Design the small plug that closes the screw hole in the back of a tap's lever; a fitter must be able to pry it out and push it back. From the floor of its recess, which is 7.2 mm across and on average 1.25 mm deep, the hole goes 11 mm in, starting at 5.8 mm across and narrowing with 1° of draft a side, and the screw's head lies 12.5 mm down. The lever's back slopes by 13° to the hole's mouth, so the recess is only 0.4 mm deep at its lower edge and 2.1 mm at its upper. No load acts on it beyond wet fingers and cleaning cloths, and the tap maker uses 50,000 a year.

The plug has to grip a cast hole whose size varies a little, and come out again unharmed. A soft thermoplastic elastomer does both, moulded in one shot.

The head is 7 mm across, which leaves 0.1 mm all round, and 1.2 mm thick, close to the recess's mean depth. Being flat, it stands about 0.6 mm out of the sloping back near the lower edge, the rounding allowed for, where a blade can get at it, and lies 0.9 mm deep at the upper. Its outer edge is rounded.

The stem is 5.6 mm across and 4 mm long, far short of the screw. A ring near its end swells to 6.1 mm. The hole is about 5.7 mm there, so the ring is squeezed by 0.2 mm a side. The stem is hollow, with a 3.2 mm bore, so its wall can give way as the ring goes in. The end tapers as a lead-in.

The ring is an undercut, but the material is soft enough to strip out of the mould, which saves a slide.

The model, in OpenSCAD:

```openscad
// Indicator cap.

$fn = 96;

edge_r = 0.6;
edge_break = 0.4;
cap_d = 7;
cap_t = 1.2;
cap_stem_d = 5.6;
cap_stem_l = 4;
cap_bore_d = 3.2;
cap_ring_d = 6.1;  // a soft ring on the stem grips the hole
cap_ring_w = 2;

stem = cap_stem_d / 2;

function unit(v) = v / norm(v);

// Arc of radius r that rounds the corner p between its neighbours a and b
function fillet(a, p, b, r, steps = 24) =
    let (
        u = unit(a - p),
        v = unit(b - p),
        half = acos(u * v) / 2,
        axis = unit(u + v),
        side = unit(u - v),
        centre = p + axis * r / sin(half),
        sweep = 90 - half
    )
    [for (i = [0:steps])
        let (t = sweep * (1 - 2 * i / steps))
        centre + r * (sin(t) * side - cos(t) * axis)];

bore_end = [cap_bore_d / 2 - 0.1, 0];
bore_mouth = [cap_bore_d / 2, -cap_stem_l];
rim = [cap_d / 2, 0];
top_edge = [cap_d / 2 - 0.1, cap_t];
top_centre = [0, cap_t];

module cap() {
    rotate_extrude()
        polygon(concat(
            [[0, 0]],
            fillet([0, 0], bore_end, bore_mouth, edge_break),  // blind end of the bore
            [
                bore_mouth,
                [stem - 0.2, -cap_stem_l],
                [cap_ring_d / 2, cap_ring_w / 2 - cap_stem_l],
                [stem, cap_ring_w - cap_stem_l],
                [stem, 0],
                rim
            ],
            fillet(rim, top_edge, top_centre, edge_r),
            [top_centre]
        ));
}

cap();
```
